Hand torque of up to 36 N m becomes 10.3 kN of thrust, both ways, in this turning piece of a valve. Heights are from the lower face of the fixed hub it turns in. The hub has a 40 mm bore, and its upper bearing face is at 31 mm. A washer 1 mm thick, 40.5 x 47 mm, lies on each face. Grease enters the bore through a 6 mm hole at 16 mm. A left-hand 3/4-6 Acme stem rises through the piece; at full lift its thread begins at 9 mm. The gate's top edge must then stop at -12 mm. Above the hub come an M38 x 1.5 retaining nut 8 mm high, a 1.2 mm washer, a handwheel with a 32 mm hexagon bore and an 18 mm hub, and an M30 x 1.5 nut 12 mm high. 1,500 a year, greased, in wet surroundings.

Half-hard brass bar runs well on a stainless stem and turns quickly. The 47 mm collar takes the shutting thrust through the lower washer, and its flat underside at -12 mm is the gate's stop.

The Acme thread is 27 mm long, from 16 mm up, clear of the stem's plain shank. Its 6.4 turns of 113 mm² carry 10.3 kN at 14 MPa.

The journal is 39.92 mm in diameter. A groove takes the grease, and two flats 0.8 mm off the bore lead it to both washers. The retaining nut stops on the journal's upper shoulder, which leaves 0.3 mm of end play however hard it is tightened.

Above it, 32 mm flats run for 19.7 mm: washer, hub and 0.5 mm to spare. The wheel nut lands on the shoulder at their top. Reliefs at the foot of both outer threads let the nuts seat.

The part in FreeCAD (millimetres):

```python
"""Stem nut.

Heights are measured from the centre of the valve's port. The hub's lower face, the brief's zero, is at 342.
"""

import math
import FreeCAD as App
import Part
from FreeCAD import Vector

INCH = 25.4
GATE_TOP = 221
STROKE = 109  # clears the bore with all the drive's play taken up; gate and collar are sized to meet flat at its end, as the opening stop
HUB_Z = 342
HUB_TOP = 376
HUB_BORE = 40
HUB_RECESS = 3
LEAD = INCH / 6
FLANK = 14.5
THREAD_TIP = 1.5
NUT_MINOR = 14.8
NUT_MAJOR = 19.55
THREAD_Z = 242
NUT_Z, NUT_TOP, NUT_CHAMFER = GATE_TOP + STROKE, 415.5, 0.5
THRUST_T = 1
COLLAR_D, COLLAR_TOP, COLLAR_CHAMFER = 47, HUB_Z - THRUST_T, 2.5  # carries the shutting thrust
JOURNAL_D, END_PLAY = HUB_BORE - 0.08, 0.3
GREASE_Z, GREASE_W, GREASE_D = 354, 8, 38  # groove in the journal, fed by the nipple
GREASE_AF, GREASE_FOOT = 38.4, COLLAR_TOP + 0.2  # two flats along the journal lead the grease to both washers, clear of the M38 thread and the collar's face
RELIEF_DEEP = 1.15
RELIEF_W = 2.5
RING_THREAD, RING_H = 38, 8  # M38 x 1.5 thrust nut: it carries the opening thrust, whose drag tightens it on the journal's shoulder
RING_Z = HUB_TOP - HUB_RECESS + THRUST_T + END_PLAY
DRIVE_Z, DRIVE_TOP, DRIVE_AF = RING_Z + RING_H, 402, 32  # takes the hub of the 203 mm handwheel
DRIVE_D = RING_THREAD - 2 * RELIEF_DEEP  # over its corners, which the thrust nut passes
NUT_THREAD_Z, NUT_THREAD_TOP, NUT_CLEAR = 358, 385, 20  # the Acme thread stays clear of the stem's plain shank
NUT_CONE_Z = NUT_THREAD_Z - (NUT_CLEAR - NUT_MINOR) / 2
WHEEL_THREAD = 30  # M30 x 1.5


def acme_groove(floor_r, mouth_r, first, last):
    """The turns of a left-hand groove whose middle crosses +x at height first, up to last."""
    half = THREAD_TIP / 2 + abs(mouth_r - floor_r) * math.tan(math.radians(FLANK))
    count = math.ceil((last - first) / LEAD)
    path = Part.makeLongHelix(LEAD, count * LEAD, floor_r, 0, True)
    points = [(floor_r, -THREAD_TIP / 2), (mouth_r, -half), (mouth_r, half), (floor_r, THREAD_TIP / 2)]
    profile = Part.makePolygon([Vector(r, 0, z) for r, z in points + points[:1]])
    return path.makePipeShell([profile], True, True).translated(Vector(0, 0, first))


c, clear, collar, journal, minor = NUT_CHAMFER, NUT_CLEAR / 2, COLLAR_D / 2, JOURNAL_D / 2, NUT_MINOR / 2
ring, drive, top = RING_THREAD / 2, DRIVE_D / 2, WHEEL_THREAD / 2
grease, relief = GREASE_D / 2, top - RELIEF_DEEP
first = THREAD_Z + (math.floor((NUT_CONE_Z - THREAD_Z) / LEAD) - 1.5) * LEAD  # half a lead off the stem's groove

# outside, with its grooves; the seam is on +y, where the flats run
points = [
    (0, NUT_Z), (collar - COLLAR_CHAMFER, NUT_Z), (collar, NUT_Z + COLLAR_CHAMFER), (collar, COLLAR_TOP), (journal, COLLAR_TOP),
    (journal, GREASE_Z - GREASE_W / 2), (grease, GREASE_Z - GREASE_W / 2), (grease, GREASE_Z + GREASE_W / 2), (journal, GREASE_Z + GREASE_W / 2),
    (journal, RING_Z - c / 2), (journal - c / 2, RING_Z), (drive, RING_Z), (drive, RING_Z + RELIEF_W), (ring, RING_Z + RELIEF_W),
    (ring, DRIVE_Z - c), (ring - c, DRIVE_Z), (ring - c, DRIVE_TOP),
    (relief, DRIVE_TOP), (relief, DRIVE_TOP + RELIEF_W), (top, DRIVE_TOP + RELIEF_W), (top, NUT_TOP - 2 * c), (top - 2 * c, NUT_TOP),
    (0, NUT_TOP),
]
profile = Part.makePolygon([Vector(0, r, z) for r, z in points + points[:1]])
nut = Part.Face(profile).revolve(Vector(0, 0, 0), Vector(0, 0, 1), 360)

# hexagon with its corners turned down
corner = DRIVE_AF / 2 / math.cos(math.radians(30))
angles = [math.radians(30 + 60 * k) for k in range(6)]
corners = [Vector(corner * math.cos(a), corner * math.sin(a), DRIVE_Z) for a in angles]
prism = Part.Face(Part.makePolygon(corners + corners[:1])).extrude(Vector(0, 0, DRIVE_TOP - DRIVE_Z))
hexagon = prism.common(Part.makeCylinder(drive, DRIVE_TOP - DRIVE_Z, Vector(0, 0, DRIVE_Z)))
nut = nut.cut(Part.makeCylinder(collar, DRIVE_TOP - DRIVE_Z, Vector(0, 0, DRIVE_Z)).cut(hexagon))

# flats
for y in (-collar, GREASE_AF / 2):
    nut = nut.cut(Part.makeBox(COLLAR_D, (COLLAR_D - GREASE_AF) / 2, RING_Z - GREASE_FOOT, Vector(-collar, y, GREASE_FOOT)))

# bore and its thread
points = [
    (0, NUT_Z), (clear, NUT_Z), (clear, NUT_CONE_Z), (minor, NUT_THREAD_Z),
    (minor, NUT_THREAD_TOP), (clear, NUT_THREAD_TOP), (clear, NUT_TOP), (0, NUT_TOP),
]
profile = Part.makePolygon([Vector(r, 0, z) for r, z in points + points[:1]])
nut = nut.cut(Part.Face(profile).revolve(Vector(0, 0, 0), Vector(0, 0, 1), 360))
nut = nut.cut(acme_groove(NUT_MAJOR / 2, minor - 0.3, first, NUT_THREAD_TOP + LEAD / 2))

result = nut
Part.show(result)
```
